A forearm, 25 mm thick, swings between the two lugs of a fork on this pin. Measured down from the fork's top face, the lugs' plain bearings, 20 mm in bore, lie at 0 to 15 mm and 49 to 64 mm, and the forearm fills 19.5 to 44.5 mm, also with a 20 mm bore. The pin turns with the forearm, where a set screw grips it. Under the fork, at 64 mm, come a spring washer of 1.5 mm fitted height and an M15 × 1 locknut, 5 mm high, which together set the drag. The loaded forearm tilts the pin with 370 N·m. Assembly is from above. One per arm makes 20 a year.

The bearings' middles are 49 mm apart, so 370 N·m puts 7.5 kN on each. Acting 12 mm outside the forearm's grip, that bends the 20 mm shank to 7,500 × 12 / 785 = 115 MPa. 42CrMo4 carries this easily. The pin is turned, and its shank is hardened and ground to 19.96 mm as a running surface for the bearings.

A plain head of 26 × 7 mm rests on the upper lug, its top edge rounded to 3 mm. The shank ends at 62.5 mm, inside the lower lug, so the nut presses on the spring washer and not on a shoulder.

A 2 mm relief follows, then M15 × 1 thread down to 73 mm. That is enough for washer and nut, with 2.5 mm left over. The fine thread lets the drag be set in small steps.

The part in build123d (millimetres):

```python
"""Elbow pin."""

from build123d import *

SLIP = 0.04
LEAD = 0.8  # lead-in chamfer
RELIEF = 2  # width of a thread relief
FORK_H = 64
PIN_D, PIN_HEAD, PIN_DOME, PIN_THREAD = 20, (26, 7), 3, (15, 1, 9)  # thread: diameter, pitch, length; its nut is not sunk into the lug


def spin(*points, plane=Plane.XY, mode=Mode.ADD):
    """Revolves a half section, given as (diameter, height), about the plane's normal."""
    with BuildSketch(Plane(plane.origin, plane.x_dir, -plane.y_dir)) as half:
        Polygon(*[(d / 2, z) for d, z in points], align=None)
    revolve(half.sketch, Axis(plane.origin, plane.z_dir), mode=mode)


def band(d, start, end, c0=LEAD, c1=LEAD):
    """Section points of one diameter with chamfered ends; a negative chamfer opens a bore."""
    way = 1 if end > start else -1
    first = [(d - 2 * c0, start), (d, start + way * abs(c0))] if c0 else [(d, start)]
    last = [(d, end - way * abs(c1)), (d - 2 * c1, end)] if c1 else [(d, end)]
    return first + last


(head, high), (m, pitch, length) = PIN_HEAD, PIN_THREAD
shoulder, tip = -FORK_H + RELIEF - 0.5, -FORK_H - length
with BuildPart() as rod:
    spin((0, tip), *band(m, tip, shoulder - RELIEF, pitch, 0), *band(m - 1.5 * pitch, shoulder - RELIEF, shoulder, 0, 0),
         *band(PIN_D - SLIP, shoulder, 0, LEAD, 0), *band(head, 0, high, 0, 0), (0, high))
    fillet(rod.faces().sort_by(Axis.Z)[-1].edges(), PIN_DOME)

result = rod.part
```
